A chain track turns round a sprocket at its far end, and this shaft carries that sprocket between two bearings; 240 are needed a year, for wet outdoor use. From the sprocket's mid-plane, the bearings have 12 mm bores and fill 15.85 to 23.85 mm on each side, while the sprocket has a 14 mm bore from −2.6 to +15.75 mm and a 5 x 16 key centred at +6. No torque leaves the shaft, but both runs of a stalled chain pull on it with 900 N together, and the sprocket must stay in line with its chain.

The load is plain bending. With bearing centres 39.7 mm apart, 900 N gives 900 × 39.7 / 4 = 8,930 N mm. A key seat 3 mm deep lies near the middle; counting only the 11 mm circle left beside it, the stress is 68 MPa. Stainless 303 bar is strong enough for that, and it turns well.

The sprocket seat is 13.98 mm. An 18 mm collar, 3 mm long, stands against the sprocket's face at −2.6 mm and sets it in line; the bearing's inner ring closes the other side. The journals are 12.01 mm, a light press, and their shoulders at 15.85 mm place both bearings.

The shaft ends 24.5 mm from the middle on each side, just past the bearings, with small chamfers to start them. It is turned from both ends in collets, and one key seat is milled.

The part in CadQuery (millimetres):

```python
"""Idler shaft."""

import cadquery as cq

SPROCKET_W = 5.2
FRAME_X = 18
BEARING_W = 8
JOURNAL_D = 12
SEAT_DEPTH = 6
SHAFT_D, END_FLOAT, STUB_X = 14, 0.3, 24.5
BEARING_X = FRAME_X + SEAT_DEPTH - BEARING_W - END_FLOAT / 2
SHAFT_COLLAR_D, SHAFT_COLLAR_L = 18, 3  # sets the sprocket in line with its chain
HUB_PLAY = 0.02
SPROCKET_KEY = (5, 16)  # DIN 6885 A, width and length
KEY_SINK = 3
SPROCKET_KEY_X = 6

seat_d, face = SHAFT_D - HUB_PLAY, SPROCKET_W / 2

collar = (
    cq.Workplane("XY")
    .cylinder(SHAFT_COLLAR_L, SHAFT_COLLAR_D / 2)
    .edges("%CIRCLE")
    .chamfer(0.3)
    .translate((0, 0, -face - SHAFT_COLLAR_L / 2))
)
journal = (
    cq.Workplane("XY")
    .cylinder(2 * STUB_X, (JOURNAL_D + 0.01) / 2)
    .edges("%CIRCLE")
    .chamfer(0.3)
)
seat = (
    cq.Workplane("XY")
    .cylinder(2 * BEARING_X, seat_d / 2)
    .edges("%CIRCLE")
    .chamfer(0.3)
)

wide, long = SPROCKET_KEY
keyseat = (
    cq.Workplane("YZ")
    .workplane(offset=SHAFT_D / 2 - KEY_SINK)
    .center(0, SPROCKET_KEY_X)
    .slot2D(long, wide, 90)
    .extrude(SHAFT_D)
)

result = seat.union(journal).union(collar).cut(keyseat)
```
